This plate closes the front of a breaker truck's chassis and passes the drive force into it; x counts from the middle and z from the floor, and it stands between side walls at x ±218.96 mm, under a top at z 154.96 mm. At x 91, z 28 a drive screw with a 24 mm shoulder passes through, its nut lying on the rear face with M6 screws 24 mm to each side and pulling rearward with up to 8.4 kN; at x ±175, z 55 sit two 38 mm guide tubes, each held by four M8 on a 58 mm circle and loaded with 460 N m. Two 4.76 mm rails pass at x -122 and -144, z 112 to 142, a 4.76 mm lock nose at x 91, z 56 to 66, falls by 8.5 mm when the contacts close, the same lock's 4.76 mm arm and an 8 mm pin move through the plate at x 0, z 92 to 125, and M6 screw ends touch the front face at x ±90 and ±190, z 98, at x 140, z 120, and at x -50, z 122. On the rear face two cable saddles are held by an M3 screw each, at x -125, z 82 and x -45, z 28, and a 4.76 mm rib, 40 to 80 mm deep, is welded along the lower edge from wall to wall; 1,500 a year, indoors.

Everything here is holes in one plane, so I laser-cut a flat plate and drill or tap the holes that matter. It is S355, 6.35 mm thick, welded in at its edges. The upper corners are cut off by 5 mm to clear the chassis bends.

The nut pulls away from the plate, so its two M6 screws carry 4.2 kN each, about 210 MPa in 20.1 mm². In the plate they have one diameter of thread. The rib behind the lower edge takes the nut's pull on to the side walls. Each guide tube's moment goes into four screws 41 mm apart: 460 / (2 x 0.041) is 5.6 kN a screw.

The tubes get 40 mm holes and the screw's shoulder 26 mm, 1 mm clear all round. The lock nose is guided, so its slot is only 5.56 mm wide. Holes of 10 mm take five of the screw ends that would otherwise touch. The sixth meets a window of 125 x 87 mm in the middle, which lets the lock's arm and the pin through and saves about half a kilogram.

The part in FreeCAD (millimetres):

```python
"""Front cross plate, lying flat: y is the height above the floor, and z = 0 is the rear face."""

import FreeCAD as App
import Part
from FreeCAD import Vector
from math import cos, radians, sin


def polar(radius, angle, centre=(0, 0)):
    return centre[0] + radius * cos(radians(angle)), centre[1] + radius * sin(radians(angle))


def grid(us, vs):
    return [(u, v) for u in us for v in vs]


def places(ties):
    return [at for at, *_ in ties.values()]


def both(size, middle=0):
    return middle - size, middle + size


def circle_of(diameter, count, start=0, centre=(0, 0)):
    return [polar(diameter / 2, start + 360 * k / count, centre) for k in range(count)]


SIDES = (-1, 1)
T_CASE = 3.04
T_PLATE = 4.76
T_CROSS = 6.35
CLEAR = {3: 3.4, 4: 4.5, 5: 5.5, 6: 6.6, 8: 9, 10: 11, 12: 13}
TRUCK_BOTTOM = 6
TRUCK_TOP = 158
RACK = (91, 28)
RACK_BOLT = 24
CHASSIS_HALF = 222
RACK_SHOULDER = 24
RACK_NOSE = (56, 66)
RACK_SLOT = 5.556
GUIDES = grid(both(175), [55])
GUIDE_SCREWS = 58, 4, 45
GUIDE_TUBE = 38
LOCK_Z = 98
LOCK_SCREW_X = (90, 190)
LOCK_STOP = (140, 120)
ROCKER = (-50, 122)
LOCK_SCREWS = [(side * x, LOCK_Z) for side in SIDES for x in LOCK_SCREW_X] + [LOCK_STOP, ROCKER]
INTERLOCK = (-122, 92)
RAIL_Z = (112, 142)
PLUG_ROD = (-144, INTERLOCK[1])
CROSS_TIES = {"cross high": ((-125, 82), -25, 2), "cross low": ((-45, 28), 0, 2)}
THROUGH = 1000


def panel(us, vs, radius=0):
    """A rectangular cutter between two values of u and two of v."""
    box = Part.makeBox(us[1] - us[0], vs[1] - vs[0], 2 * THROUGH, Vector(us[0], vs[0], -THROUGH))
    if radius:
        box = box.makeFillet(radius, [e for e in box.Edges if e.BoundBox.ZLength > 1])
    return box


def window(centre, width, height, radius=0):
    return panel(both(width / 2, centre[0]), both(height / 2, centre[1]), radius)


def drill(diameter, centres):
    return [Part.makeCylinder(diameter / 2, 2 * THROUGH, Vector(x, y, -THROUGH)) for x, y in centres]


def cross_plate(bottom):
    half, top = CHASSIS_HALF - T_CASE, TRUCK_TOP - T_CASE
    corners = [(-half, bottom), (half, bottom), (half, top - 5), (half - 5, top), (5 - half, top), (-half, top - 5)]
    profile = Part.makePolygon([Vector(x, y, 0) for x, y in corners + corners[:1]])
    blank = Part.Face(profile).extrude(Vector(0, 0, T_CROSS))
    lower = [e for e in blank.Edges if e.BoundBox.ZLength > 1 and e.CenterOfMass.y < bottom + 1]
    return blank.makeFillet(3, lower)


plate = cross_plate(TRUCK_BOTTOM)
cutters = [window((x, sum(RAIL_Z) / 2), T_PLATE + 2, RAIL_Z[1] - RAIL_Z[0] + 1) for x, _ in (INTERLOCK, PLUG_ROD)]
cutters.append(panel((-75, 50), (45, 132), 12))
cutters += drill(3, places(CROSS_TIES))
cutters += drill(10, LOCK_SCREWS)
cutters += drill(GUIDE_TUBE + 2, GUIDES)
cutters += drill(CLEAR[8], [at for guide in GUIDES for at in circle_of(*GUIDE_SCREWS, guide)])
cutters += drill(RACK_SHOULDER + 2, [RACK])
cutters.append(panel(both(RACK_SLOT / 2, RACK[0]), (RACK_NOSE[0] - 10, RACK_NOSE[1] + 4)))  # guides the racking lock's nose
cutters += drill(6, grid(both(RACK_BOLT, RACK[0]), [RACK[1]]))

for cutter in cutters:
    plate = plate.cut(cutter)

result = plate
Part.show(result)
```
